A therapy glove closes round the wrist. This part covers the underside from the thumb side, and a band from the other side fastens onto it.

Datum: x toward the thumb, y toward the fingers, z out of the wrist's underside. The glove's back ends at z = 0.

- Follow the wrist, 19 mm deep, a squarish oval (exponent 2.5):

| y | x from / to | Deepest at x |
|---|---|---|
| −12 | −24 / 39 | 3 |
| −4 | −24 / 39.5 | 3 |
| 4 | −24 / 43 | 3 |
| 12 | −24 / 48.5 | 4 |
| 20 | −24.5 / 52.5 | 6 |
| 28 | −25.5 / 53 | 9 |

- Join the glove's back at z = 0 on the thumb side; that edge starts at y = −4.
- Give hold to the band's hook patch, x −1 to 23, y −1 to 17.
- Soft on skin, washable, pulled only in its own plane.
- 10,000 a year.

The flap has to lie on a wrist that widens toward the thumb, and its outside must catch hooks. Nylon-faced neoprene, 1.5 mm thick, does both: the facing gives the nap and the foam gives way to the skin. A flat piece would wrinkle where the wrist flares from 39 to 53 mm, so the cloth is stretched hot over a last of the wrist and then cut.

It runs from y = −4 to 24. That is 28 mm, which leaves 3 mm beside the hook patch on one edge and 7 mm on the other. Across the wrist it reaches x = −6, about 5 mm past the patch, so no hooks touch skin. The two free corners are rounded to 6 mm. On the thumb side it is cut at z = 0, where it meets the edge of the glove's back and is sewn to it.

CAD program (CadQuery, mm):

```python
"""Cuff flap."""

import math
import cadquery as cq

CLOTH = 1.5
SKIRT = 7  # the last runs on below the edge
CUFF_START, CUFF_END = -4, 24
CUFF_ROWS = [
    (-12, -39, 24, -3),
    (-4, -39.5, 24, -3),
    (4, -43, 24, -3),
    (12, -48.5, 24, -4),
    (20, -52.5, 24.5, -6),
    (28, -53, 25.5, -9),
]
CUFF_DEPTH, CUFF_FULLNESS, CUFF_REACH = 19, 2.5, 6


def arch(y, left, right, crown, height, full, count=20):
    """Evenly spaced points over one row, from skirt to skirt."""
    fine = [cq.Vector(left, y, -SKIRT)]
    for step in range(181):
        c, s = math.cos(math.radians(step)), math.sin(math.radians(step))
        side = left if c > 0 else right
        fine.append(cq.Vector(crown + (side - crown) * abs(c) ** (2 / full), y, height * s ** (2 / full)))
    fine.append(cq.Vector(right, y, -SKIRT))

    run = [0.0]
    for a, b in zip(fine, fine[1:]):
        run.append(run[-1] + (b - a).Length)

    points = [fine[0]]
    i = 0
    for k in range(1, count):
        s = run[-1] * k / count
        while run[i + 1] <= s:
            i += 1
        points.append(fine[i] + (fine[i + 1] - fine[i]) * ((s - run[i]) / (run[i + 1] - run[i])))
    return [*points, fine[-1]]


def surface(rows):
    """A smooth face through rows of points."""
    wires = [
        cq.Wire.assembleEdges([cq.Edge.makeSpline(row, parameters=[float(k) for k in range(len(row))])])
        for row in rows
    ]
    return cq.Workplane(obj=cq.Solid.makeLoft(wires)).faces("%BSPLINE").val()


# The underside of the wrist, turned over.
inside = surface(
    [arch(y, -right, -left, -crown, CUFF_DEPTH, CUFF_FULLNESS) for y, left, right, crown in CUFF_ROWS]
)
outward = 1 if inside.normalAt().z > 0 else -1

outline = (
    cq.Workplane("XY", origin=(-CUFF_REACH, CUFF_START, 0))
    .box(70, CUFF_END - CUFF_START, 120, centered=False)
    .edges("|Z and <X")
    .fillet(6)
)

result = cq.Workplane(obj=inside.thicken(outward * CLOTH)).intersect(outline)
```
